We need one small part that holds a 4 mm round pivot pin on its seat. Each robot vacuum cleaner uses four: two at its lid, which turns 95 degrees by hand, and two at its roller head, which rocks 4 degrees all day in dust. That makes 400,000 a year. The lid's pins are 4 mm across; the roller head's are moulded on its housing and measure 3.9 mm.

Take the midpoint between two screw bosses as datum, at the level of their tips. The bosses are 4.8 mm across, 13 mm apart, and take 2.2 mm screws. The pin's axis runs square to the line between them, 2.4 mm below the tips; its seat is 4.45 mm below them. The pin comes in from one side and ends 3 mm past the datum. It must turn freely and must not creep out endwise.

Worst load: the robot, 32 N, is set down on its open lid, so 16 N push one pin away from its seat.

The pin turns against this part dry and in dust, so I mould it in acetal. At 400,000 a year a two-part mould without slides is worth having, so the pin's groove is open toward the seat.

The groove is 4.2 mm wide for the 4 mm pin, and gives the roller head's 3.9 mm pin 0.3 mm of play. The block round it reaches 4.4 mm below the boss tips, 0.05 mm short of the seat, so the screws pull the ears onto the bosses and never pinch the pin. The block is 7.8 mm wide and passes between the bosses with 0.2 mm at each side. A 1.6 mm wall closes the groove 0.6 mm beyond the pin's end and stops it creeping.

The ears are 2 mm thick. Over the pin 2.3 mm of material remain: 16 x 13 / 4 = 52 N mm on a section 8.2 mm wide gives 7 MPa, far below what acetal bears.

CAD program (FreeCAD, mm):

```python
"""Pivot clamp, drawn upside down: the origin is the datum between the boss tips, and +z runs down to the pin's seat. The pin comes in from -y."""

import math
import FreeCAD as App
import Part
from FreeCAD import Vector


THIN = 2.0
DRAFT = 1.0
SMALL_CLEAR = 2.4
PIVOT_D = 4
CLAMP_PITCH = 13
CLAMP_W = 6
CLAMP_RISE = 2.4


def rect(x0, x1, y0, y1, z):
    return Part.makePolygon([Vector(x0, y0, z), Vector(x1, y0, z), Vector(x1, y1, z), Vector(x0, y1, z), Vector(x0, y0, z)])


def outline(points):
    """A closed wire of lines; a pair of points in the list is the middle and the end of an arc."""
    edges = []
    start = points[0]
    for p in [*points[1:], points[0]]:
        if isinstance(p, tuple):
            middle, stop = p
            edges.append(Part.Arc(start, middle, stop).toShape())
        else:
            stop = p
            if start.distanceToPoint(stop) > 1e-6:
                edges.append(Part.LineSegment(start, stop).toShape())
        start = stop
    return Part.Wire(edges)


half, reach, r, end = CLAMP_PITCH / 2, CLAMP_RISE + PIVOT_D / 2, PIVOT_D / 2 + 0.1, CLAMP_W / 2 + 0.6
side, back = CLAMP_W / 2, end + 1.6

plate = Part.Face(outline([
    Vector(-half, -side, 0),
    Vector(half, -side, 0),
    (Vector(half + side, 0, 0), Vector(half, side, 0)),
    Vector(3.9, side, 0),
    Vector(3.9, back, 0),
    Vector(-3.9, back, 0),
    Vector(-3.9, side, 0),
    Vector(-half, side, 0),
    (Vector(-half - side, 0, 0), Vector(-half, -side, 0)),
])).extrude(Vector(0, 0, -THIN))

inset = reach * math.tan(math.radians(DRAFT))
block = Part.makeLoft([
    rect(-3.9, 3.9, -side, back, 0),
    rect(-3.9 + inset, 3.9 - inset, -side + inset, back - inset, reach),
], True, True)

seat = Part.Face(outline([
    Vector(-r, -CLAMP_W, CLAMP_RISE),
    (Vector(0, -CLAMP_W, CLAMP_RISE - r), Vector(r, -CLAMP_W, CLAMP_RISE)),
    Vector(r + 0.05, -CLAMP_W, reach),
    Vector(-r - 0.05, -CLAMP_W, reach),
])).extrude(Vector(0, end + CLAMP_W, 0))

clamp = plate.fuse(block).removeSplitter().cut(seat)
for x in (half, -half):
    clamp = clamp.cut(Part.makeCylinder(SMALL_CLEAR / 2, THIN, Vector(x, 0, -THIN)))

result = clamp.removeSplitter()
Part.show(result)
```
